A 3 mm aluminium front plate stands off from the frame of a spray gantry on six posts, and this is one of the four longer ones. The face of a 3 mm steel lug on the frame is the datum; the plate's rear face is parallel to it, 147 mm in front. Lug and plate each have a clearance hole for M6 on the post's axis. If someone leans on the plate with 500 N, one post may take it all lengthwise, or each about 85 N crosswise. The plate comes off for service, and the place is damp. Forty are needed a year.

The plate must come off from the front while the post stays on its lug, so each end has an M6 thread of its own. Both are tapped 16 mm deep; an M6 × 16 screw through 3 mm of sheet uses 13 mm of that.

I turn the post from 14 mm bar in 6061-T6, faced to 147 mm, with 0.5 mm chamfers. Held at both ends, it bends under 85 N × 147 mm / 2 = 6.2 N m. At the tapped end about 260 mm³ is left, which gives 24 MPa; 500 N lengthwise gives only 4 MPa there.

The bar keeps its full diameter but for two flats. On plain round bar a spanner finds no hold: if the front screw sticks in the damp, the post turns with it and unscrews from the lug. So I mill two flats at mid-length, 12 mm across and 12 mm long, where the crosswise load bends it least. A spanner reaches them behind the plate and holds the post while the front screw is undone. Both ends are the same and the post fits either way round. It is anodised against the damp, with the threads masked.

CAD program (CadQuery, mm):

```python
"""Long spacer."""

import cadquery as cq

PITCH = {4: 0.7, 5: 0.8, 6: 1, 8: 1.25, 10: 1.5, 12: 1.75}  # ISO 261 coarse threads
CHORD = (50, 30, 1.5)
BOOM_DEPTH = 800
OUTER_Y = BOOM_DEPTH / 2
INNER_Y = OUTER_Y - CHORD[1]
FRONT_T = 3
PLATE_Y = 520
SPACER_D = 14
SPACER_THREAD = 16
SPACER_FLATS, SPACER_FLAT_LENGTH = 12, 12  # for a spanner that holds the post while its front screw is undone
LONG_SPACER = PLATE_Y - FRONT_T - INNER_Y


def blind_thread(d, depth):
    """Tapped hole, drilled three pitches deeper than the thread."""
    core, drilled = d - PITCH[d], depth + 3 * PITCH[d]
    return (
        cq.Workplane("XZ")
        .polyline([
            (0, 0),
            (d / 2, 0),
            (d / 2, depth),
            (core / 2, depth),
            (core / 2, drilled),
            (0, drilled + 0.3 * core),
        ])
        .close()
        .revolve(360, (0, 0), (0, 1))
    )


length = LONG_SPACER

thread = blind_thread(6, SPACER_THREAD)
flats = (
    cq.Workplane("XY", origin=(0, 0, length / 2))
    .pushPoints([(s * (SPACER_FLATS + SPACER_D) / 2, 0) for s in (1, -1)])
    .box(SPACER_D, SPACER_D, SPACER_FLAT_LENGTH)
)

result = (
    cq.Workplane("XY")
    .circle(SPACER_D / 2)
    .extrude(length)
    .edges("%CIRCLE")
    .chamfer(0.5)
    .cut(thread)
    .cut(thread.mirror("XY", (0, 0, length / 2)))
    .cut(flats)
)
```
